- Needed: 4,000 a year, for a benchtop thermal cycler. The part carries the cooler and the lid's hinge on the chassis.
- Datum: x from the middle, y back from the heat sink's centre, z up from the part's underside; mm.
- Chassis: flanges under it with M4 threads at x ±97, y -93 and 142; back wall at y 157.
- Heat sink: base 156×140 lies on top, fins 124.4 wide hang through; M4 threads at (±72, ±60). An air duct underneath shares these screws.
- Three cable bundles in 12 mm grommets: x -36, 0, 36, y 85.
- Hinge shaft: 10 mm, 7 across upright flats, axis at y 103, z 52. Its sleeves end at x ±109. It comes from above with the lid already on it.
- Lid pushed against its stop: 40 N × 209 mm = 8.4 N m in the shaft.
- Top cover: tabs 222.2 apart, M4 screws from outside at y -88 and 137, z 33, loaded in shear.
- A deck 216 wide stands between the sides.

One U of 2 mm galvanised steel, laser-cut and bent, joins the cooler's seat and the hinge supports.

The cover screws set the thickness. They thread straight into the sides, where 2 mm gives M4 2 / 0.7 = 2.9 turns, enough for a load in shear; 1 mm would give 1.4.

The floor has a 130 x 141 mm opening. The fins pass through it, and (156 - 130) / 2 = 13 mm of the sink's base rests on each side.

The finished lid must drop in, so the shaft sits in keyways open at the top. They are 7.1 mm wide for the 7 mm flats and keep the shaft from turning: 4.2 N m each when the lid meets its stop. The sides rise to 60 mm at the hinge and 40 mm at the cover screws, and are 14 mm high in between. They stand 218 mm apart inside, which leaves the deck at least 1 mm a side.

CAD program (OpenSCAD, mm):

```openscad
// Bridge. The origin here is not the brief's datum: the heat sink's centre lies at y 63, the part's underside at z 124.

$fn = 96;

HALF_WIDTH = 120;
TAB_Y = [-25, 200];
TAB_Z = 157;
SHEET = 1;
CHASSIS_TOP = 124;
BACK_WALL = 221;
BRIDGE_T = 2;
EAR_X = 111;
BRIDGE_FRONT = -40;
BRIDGE_REAR = BACK_WALL - SHEET - 0.5;
BRIDGE_SCREWS = [for (y = [-30, 205], x = [-97, 97]) [x, y]];
DUCT_X = 66;
BLOCK_Y = 63;
PITCH = 9;
ZONES = [-4 * PITCH, 0, 4 * PITCH];
SINK = [156, 140, 10];
SINK_SCREWS = [for (y = [-60, 60], x = [-72, 72]) [x, BLOCK_Y + y]];
CABLE_HOLES = [for (x = ZONES) [x, 148]];
HINGE = [166, 176];
SHAFT_D = 10;
FLATS = 7;
STACK = [0, BLOCK_Y];
eps = 0.01;

ears = [
    [BRIDGE_FRONT, 120], [BRIDGE_REAR, 120], [BRIDGE_REAR, 164], [184, 164], [178, 184],
    [154, 184], [140, 138], [0, 138], [-10, 164], [BRIDGE_FRONT, 164]
];

// An outline in y and z, extruded across the whole width.
module across() {
    rotate([90, 0, 90])
        linear_extrude(2 * HALF_WIDTH, center = true)
            children();
}

// A block's section with its two lower corners rounded.
module trough(half_width, bottom, top, r) {
    hull() {
        for (x = [-1, 1] * (half_width - r))
            translate([x, bottom + r])
                circle(r);
        translate([-half_width, top - 1])
            square([2 * half_width, 1]);
    }
}

// Sheet bent into a U, with inside radii of one thickness.
module folded(thick, start, end) {
    translate([0, end, 0])
        rotate([90, 0, 0])
            linear_extrude(end - start)
                difference() {
                    trough(EAR_X, CHASSIS_TOP, 190, 2 * thick);
                    trough(EAR_X - thick, CHASSIS_TOP + thick, 191, thick);
                }
}

module ear_outline(r) {
    offset(r = r) offset(delta = -r)      // outer corners
        offset(r = -r) offset(delta = r)  // inner corners
            polygon(ears);
}

module double_d(d, flats) {
    intersection() {
        circle(d = d);
        square([flats, d + 1], center = true);
    }
}

module rounded_rectangle(size, r) {
    offset(r = r)
        square([size[0] - 2 * r, size[1] - 2 * r], center = true);
}

module bridge() {
    difference() {
        intersection() {
            folded(BRIDGE_T, BRIDGE_FRONT - 1, BRIDGE_REAR + 1);
            across() ear_outline(3);
        }

        // keyways for the hinge shaft; the cover screws, loaded in shear, have three turns of thread in the ears
        across() {
            translate(HINGE) {
                double_d(SHAFT_D, FLATS + 0.1);
                translate([-(FLATS + 0.1) / 2, 0])
                    square([FLATS + 0.1, 20]);
            }
            for (y = TAB_Y)
                translate([y, TAB_Z])
                    circle(2);
        }

        translate([0, 0, CHASSIS_TOP - eps])
            linear_extrude(BRIDGE_T + 2 * eps) {
                translate(STACK)
                    rounded_rectangle([2 * DUCT_X - 2, SINK[1] + 1], 1);
                for (p = concat(SINK_SCREWS, BRIDGE_SCREWS))
                    translate(p)
                        circle(d = 4.5);
                for (p = CABLE_HOLES)
                    translate(p)
                        circle(d = 12);
            }
    }
}

bridge();
```
